Between a battery's two cells and the circuit board below them, a flame-retardant insulating layer has to cover the board's parts and give the cells a surface to be bonded to. Distances run back from the board's front edge. The cells lie from 18.5 to 83.5 mm, 37.7 mm wide together, their undersides 2.2 mm above the board. Two foam pads, 34 x 8 x 2 mm, support the layer at 25 and 77 mm. Screw washers reach back to 10.3 mm, and connector pins, up to 6.3 mm either side of centre, to 12.6 mm. A live strip 3 mm wide comes down on the centre line at 18 mm, its foot pointing forward. Two 0.4 mm sensor leads, 2.5 mm apart lengthwise, pass through at 51 mm, and live tabs stand at 83.8 mm. Yearly need: 50,000.

The 2 mm pads leave 0.2 mm under the cells, so the liner is 0.2 mm flame-retardant polycarbonate film, die cut and then bent over a warm form.

It is 36.5 mm wide and runs from 12 to 83 mm. That clears the washers by 1.7 mm and the rear tabs by 0.8 mm. Ahead of the cells it slopes down to the board over 5.3 mm, with a gentle 3 mm inside bend, and so covers the parts there too.

A round notch of 7.6 mm radius, centred on the front edge, clears two things in one cut: the connector pins by about 1.2 mm at each side, and the live strip, which comes down inside it. A 3.5 mm window passes the sensor's leads, which span 2.9 mm.

The model, in FreeCAD:

```python
"""Liner. y runs back from a line 10 mm ahead of the board's front edge; z = 0 is the board's top."""

import FreeCAD as App
import Part
from FreeCAD import Vector
import math

CELL_Y = 61
CELL_L = 65
CELL_REAR = CELL_Y + CELL_L / 2
FILM_T = 0.2
PAD_T = 2
LINER_W, LINER_FRONT, LINER_KNEE, LINER_REAR, LINER_BEND_R, NOTCH_R = 36.5, 22, 27.3, CELL_REAR - 0.5, 3, 7.6
WINDOW_D = 3.5  # for the thermistor's leads
LINER_LINE = [(y, z + FILM_T / 2) for y, z in ((LINER_FRONT, 0), (LINER_KNEE, PAD_T), (LINER_REAR, PAD_T))]
LINER_SLOPE = math.atan2(PAD_T, LINER_KNEE - LINER_FRONT)


def film_side(d):
    """The liner's line, moved up by d square to the film."""
    front, knee, rear = LINER_LINE
    return [
        (front[0] - d * math.sin(LINER_SLOPE), front[1] + d * math.cos(LINER_SLOPE)),
        (knee[0] - d * math.tan(LINER_SLOPE / 2), knee[1] + d),
        (rear[0], rear[1] + d),
    ]


def fillet_at(shape, point, radius):
    """The shape with the edge whose middle is nearest to the point rounded."""
    edge = min(shape.Edges, key=lambda e: e.CenterOfMass.distanceToPoint(point))
    return shape.makeFillet(radius, [edge])


bottom = film_side(-FILM_T / 2)
top = film_side(FILM_T / 2)

outline = [Vector(-LINER_W / 2, y, z) for y, z in bottom + top[::-1]]
profile = Part.Face(Part.makePolygon(outline + outline[:1]))
liner = profile.extrude(Vector(LINER_W, 0, 0))

# the bend, round on both sides of the film
liner = fillet_at(liner, Vector(0, *top[1]), LINER_BEND_R + FILM_T)
liner = fillet_at(liner, Vector(0, *bottom[1]), LINER_BEND_R)

# the notch's seam is turned to the front, clear of the film
notch_centre = Vector(0, LINER_FRONT, 0)
notch = Part.makeCylinder(NOTCH_R, PAD_T + FILM_T, notch_centre)
notch = notch.rotated(notch_centre, Vector(0, 0, 1), -90)
window = Part.makeCylinder(WINDOW_D / 2, PAD_T + FILM_T, Vector(0, CELL_Y, 0))

result = liner.cut(notch).cut(window)
Part.show(result)
```
